The memory card of a drone camera is changed in the field through a window in the camera's back. The window needs a closure.

- Window: 17 by 17 mm, corner radius 1.5 mm, in a flat metal wall 2.2 mm thick.
- A circuit board lies 4 mm below the wall's outer face, with the card on it.
- A screw head, 4 mm across, is centred 12.5 mm to one side of the window's centre and 9 mm below it.
- The closure may stand up to 6 mm proud of the wall.
- It opens and shuts by finger, without tools, hundreds of times.
- It keeps out rain and water jets (IP45) and stays in as the camera swings at 90 degrees a second.
- One per camera, 20,000 a year.

A push-in rubber lid seals and holds itself, with no hinge, latch or separate gasket. Silicone stays soft in the cold and outdoors, and the simple shape is compression-moulded in one piece.

A skirt 17.4 mm square enters the 17 mm window, so it is pressed in by 0.2 mm on each side and grips. Its wall is 1.3 mm, thin enough to give. At 1.8 mm deep it stays within the 2.2 mm metal wall, clear of card and board.

The lid is 20 mm square and 1 mm thick, and covers the window's edge by 1.5 mm all round as a second barrier. It ends 0.5 mm short of the screw head. A tab 8 mm wide and 3 mm high near one edge lets a finger peel the lid from that side. In all it stands 4 mm proud.

CAD program (CadQuery, mm):

```python
"""Card door. A rubber lid with a lifting tab over the memory card.

The origin is the window's centre on the wall's outer face. z points out of the wall and y down the camera's back, so the tab is at the lower edge.
"""

import cadquery as cq

CARD_WINDOW = 17

door = (
    cq.Workplane("XY")
    .rect(CARD_WINDOW + 3, CARD_WINDOW + 3)
    .extrude(1)
    .edges("|Z")
    .fillet(3)
)

tab = (
    cq.Workplane("XY", origin=(0, CARD_WINDOW / 2 - 0.5, 1))
    .rect(8, 1.6)
    .extrude(3, taper=2)
    .edges("not #Z")
    .fillet(0.6)
)

recess = (
    cq.Workplane("XY")
    .rect(CARD_WINDOW - 2.2, CARD_WINDOW - 2.2)
    .extrude(-1.8)
    .edges("|Z")
    .fillet(0.5)
)
lip = (
    cq.Workplane("XY")
    .rect(CARD_WINDOW + 0.4, CARD_WINDOW + 0.4)
    .extrude(-1.8)
    .edges("|Z")
    .fillet(1.7)
    .cut(recess)
)

result = door.union(tab).union(lip)
```
